This block closes the top of a progressive grease divider, a stack of three sections on an upright wing. It lets grease in at up to 345 bar, and passes the last section's signals on to the first.

The datum is the middle of the joint with the top section, at the wing's face: x across, y out from the wing, z up. The section is 76.2 mm wide and 28 mm deep.
- Joint ports: supply at (0, 22), returns at (±8, 18), drives at (±17, 18). Each return must lead to the drive on its own side. O-rings 3.5 x 1.5 lie in 6.5 mm recesses in the section.
- Riser fitting: G1/8 with face seal, 8 mm of thread, from above at (0, 16), seat at z = 26.
- Three M5 tie rods come up 10 mm past the joint at (±33, 23) and (0, 5).
- Wing: two 7 mm holes at x = ±20.5, z = 12.

It works outdoors, in mud. 2,000 a year.

Five ports have to be linked inside a small block, without extra holes that would need plugs. Each return and its drive are therefore joined by two 2.5 mm drillings that start in the ports themselves, lean toward each other at 45° and meet 4.5 mm above the joint. Another slanted drilling runs from the supply port to the floor of the G1/8 inlet, which is 11 mm deep.

The joint face stays flat, since the section below holds the O-rings.

With all five rings at 345 bar the joint is pushed apart by 5 x 33.2 x 34.5 = 5.7 kN, of which each front rod, nearest the ports, takes about 2.2 kN. Over 10 mm of M5 thread that is 2,200 / (π x 5 x 10) = 14 MPa, which steel carries easily. The threads are 12 mm long in holes 15 mm deep, so the rods don't bottom.

I mill the block from free-cutting steel, whose short chips suit small, deep drillings, and plate it with zinc. Two 6.6 mm holes take the bolts to the wing.

The part in CadQuery (millimetres):

```python
"""Inlet block."""

from math import radians, tan
import cadquery as cq

G8 = (9.73, 0.907)
M5 = (5, 0.8)
ENGAGE8 = 8
HALF = 38.1
BASE_T = 28
INLET_H, BOLT_X, BOLT_IN = 26, 20.5, 12
PASSAGE = 2.5
SUPPLY_Y = 22
LINK_Y = 18
LINK_X = 17
RETURN_X = 8
TIE_RODS = [(-33, 23), (33, 23), (0, 5)]
PORT_Y = BASE_T / 2 + 2


def hole(at, along, mouth, d, depth):
    """Depth is that of the full diameter."""
    r = d / 2
    tip = depth + r * tan(radians(90 - 118 / 2))
    profile = [(0, mouth[0][1]), *mouth, (r, depth), (0, tip)]
    tool = cq.Workplane("XZ").polyline(profile).close().revolve(360, (0, 0, 0), (0, 1, 0))
    plane = cq.Plane(origin=at, normal=along)
    return cq.Workplane(obj=tool.val().moved(cq.Location(plane)))


def tapped(at, along, thread, length, depth):
    d = round(thread[0] - thread[1], 1)
    mouth = [(thread[0] / 2, 0), (thread[0] / 2, length), (d / 2, length)]
    return hole(at, along, mouth, d, depth)


def slanted(start, end, past=0.0):
    way = cq.Vector(*end) - cq.Vector(*start)
    return hole(start, way.normalized(), [(PASSAGE / 2, -2)], PASSAGE, way.Length + past)


def vee(x0, x1, y):
    """Two drillings that meet inside the block and so link two ports. Each starts in the middle of the face that its O-ring bears on."""
    apex = ((x0 + x1) / 2, y, abs(x1 - x0) / 2)
    return [slanted((x, y, 0), apex, 0.5) for x in (x0, x1)]


block = cq.Workplane("XY").box(2 * HALF, BASE_T, INLET_H, centered=(True, False, False))

block = block.cut(tapped((0, PORT_Y, INLET_H), (0, 0, -1), G8, ENGAGE8 + 1.5, ENGAGE8 + 3))
block = block.cut(slanted((0, SUPPLY_Y, 0), (0, PORT_Y, INLET_H - 11)))

for s in (-1, 1):
    for drilling in vee(s * RETURN_X, s * LINK_X, LINK_Y):
        block = block.cut(drilling)

for x, y in TIE_RODS:
    block = block.cut(tapped((x, y, 0), (0, 0, 1), M5, 12, 15))

bolts = (
    cq.Workplane("XZ")
    .pushPoints([(-BOLT_X, BOLT_IN), (BOLT_X, BOLT_IN)])
    .circle(6.6 / 2)
    .extrude(-BASE_T)
)
block = block.cut(bolts)

result = block
```
